The right-hand post carries a robot's lifting boom; one a year. x is measured outward from the hull's flat side, y from the nose, z from the ground.

- Hull: M4 screws come out through it at (y, z) 396, 330; 448, 322; 396, 235; and 450, 150. It has 13 mm wide openings for the heads of the bolts at z 360 and 195, and ends at z 368, below the upper bolt.
- Two arms swing on M6 bolts at y 412, z 360 and 398, and reach forward. A lift actuator stands on an M6 bolt at y 423, z 195. All three are centred at x 27, and their bushes and spacers take up 44 mm.
- The actuator pushes forward and up with 500 N. Its motor swings back as far as y 462.
- The track runs below, between x 12 and 70. Its tread falls from y 370, z 169 to y 461, z 79, and needs 10 mm of air.

It works outdoors in mist. Our largest machine for solid shapes has a bed 310 mm square.

Arms and actuator need support on both sides and an open front, so the post is a channel. Two 5 mm walls stand 44 mm apart, joined by a 4 mm web at the back. The web's front face is at y 464, just behind the motor's sweep.

The actuator pushes its own bolt back and down with up to 500 N, and that push alone pulls the arm's bolt forward with no more. On two walls that is 500 / (2 × 5 × 6) = 8.3 MPa under a bolt, which PLA bears.

I print it lying on its inner wall, with supports under the outer one. It is 292 mm long and fits the bed, and the layers run along the pull. The inner wall takes four M4 inserts for the hull's screws.

Below z 195 the front edge slopes back to the foot at z 120, and stays about 14 mm off the tread. The inner wall also has a wing behind the web, up to y 510, and the outer wall has three 5 mm tie holes.

The part in FreeCAD (millimetres):

```python
"""Right post. y and z are the brief's; x = 0 is the post's middle, the brief's x 27.
It is built as a left post, with outward at +x, and then mirrored, so that outward is -x in the result."""

import math
import FreeCAD as App
import Part
from FreeCAD import Vector

POST_W, POST_WALL, POST_WEB = 54, 5, 4
POST_Y, POST_TOP, POST_KNEE, POST_FOOT = (362, 468), 412, 205, (446, 120)
POST_INNER_Y, POST_WING = 384, (510, 350, 290)  # the inner wall's front edge; its rear wing's y, and the z of its two corners
POST_SCREWS = [(396, 330), (448, 322), (396, 235), (450, 150)]  # y, z
POST_TIE_HOLES = [(456, 296), (456, 275), (456, 192)]
PIVOT_Y, LOWER_Z, UPPER_Z = 412, 360, 398
LIFT_FOOT = (423, 195)
POST_PIVOTS, PIVOT_HOLE = [(PIVOT_Y, UPPER_Z), (PIVOT_Y, LOWER_Z), LIFT_FOOT], 6.2


def across(side, x, y, z):
    """A place on one side of the post: its z points away from the post's middle, its x up."""
    turn = App.Rotation(Vector(0, 0, 1), Vector(0, -side, 0), Vector(side, 0, 0), "ZXY")
    return App.Placement(Vector(side * x, y, z), turn)


def drill(part, places, d, depth):
    """Holes in the part, from each place down its z."""
    for place in places:
        down = place.Rotation.multVec(Vector(0, 0, -1))
        part = part.cut(Part.makeCylinder(d / 2, depth, place.Base, down))
    return part


def rounded(x, corners):
    """A face at x from corners (y, z) or (y, z, radius)."""
    points = [Vector(x, c[0], c[1]) for c in corners]
    arcs, starts, ends = [], [], []
    for i, corner in enumerate(corners):
        p = points[i]
        if len(corner) == 2:
            arcs.append(None)
            starts.append(p)
            ends.append(p)
            continue
        radius = corner[2]
        before = (points[i - 1] - p).normalize()
        after = (points[(i + 1) % len(points)] - p).normalize()
        half = before.getAngle(after) / 2
        reach = radius / math.tan(half)
        start, end = p + before * reach, p + after * reach
        middle = p + (before + after).normalize() * (radius / math.sin(half) - radius)
        arcs.append(Part.Arc(start, middle, end).toShape())
        starts.append(start)
        ends.append(end)
    edges = []
    for i, arc in enumerate(arcs):
        if arc:
            edges.append(arc)
        edges.append(Part.LineSegment(ends[i], starts[(i + 1) % len(starts)]).toShape())
    return Part.Face(Part.Wire(edges))


POST_GAP = POST_W - 2 * POST_WALL


def make_left_post():
    front, back = POST_Y
    foot, (wing_y, wing_z, wing_root) = [(*POST_FOOT, 10), (back, POST_FOOT[1])], POST_WING
    outer = rounded(POST_W / 2, [(back, POST_TOP), (front, POST_TOP, 22), (front, POST_KNEE - 10, 40), *foot])
    inner = rounded(-POST_W / 2, [(back, wing_root), (wing_y, wing_z, 25), (wing_y, POST_TOP, 25), (POST_INNER_Y, POST_TOP, 22), (POST_INNER_Y, POST_KNEE - 30, 40), *foot])
    outer_wall = outer.extrude(Vector(-POST_WALL, 0, 0))
    inner_wall = inner.extrude(Vector(POST_WALL, 0, 0))
    web = Part.makeBox(POST_GAP, POST_WEB, POST_TOP - POST_FOOT[1], Vector(-POST_GAP / 2, back - POST_WEB, POST_FOOT[1]))
    post = web.multiFuse([outer_wall, inner_wall]).removeSplitter()
    post = drill(post, [across(1, POST_W / 2, *at) for at in POST_PIVOTS], PIVOT_HOLE, POST_W)
    post = drill(post, [across(1, POST_W / 2, *at) for at in POST_TIE_HOLES], 5, POST_WALL)
    post = drill(post, [across(-1, POST_W / 2, *at) for at in POST_SCREWS], 5, POST_WALL)
    return post


piece = make_left_post()

result = piece.mirror(Vector(0, 0, 0), Vector(1, 0, 0))
Part.show(result)
```
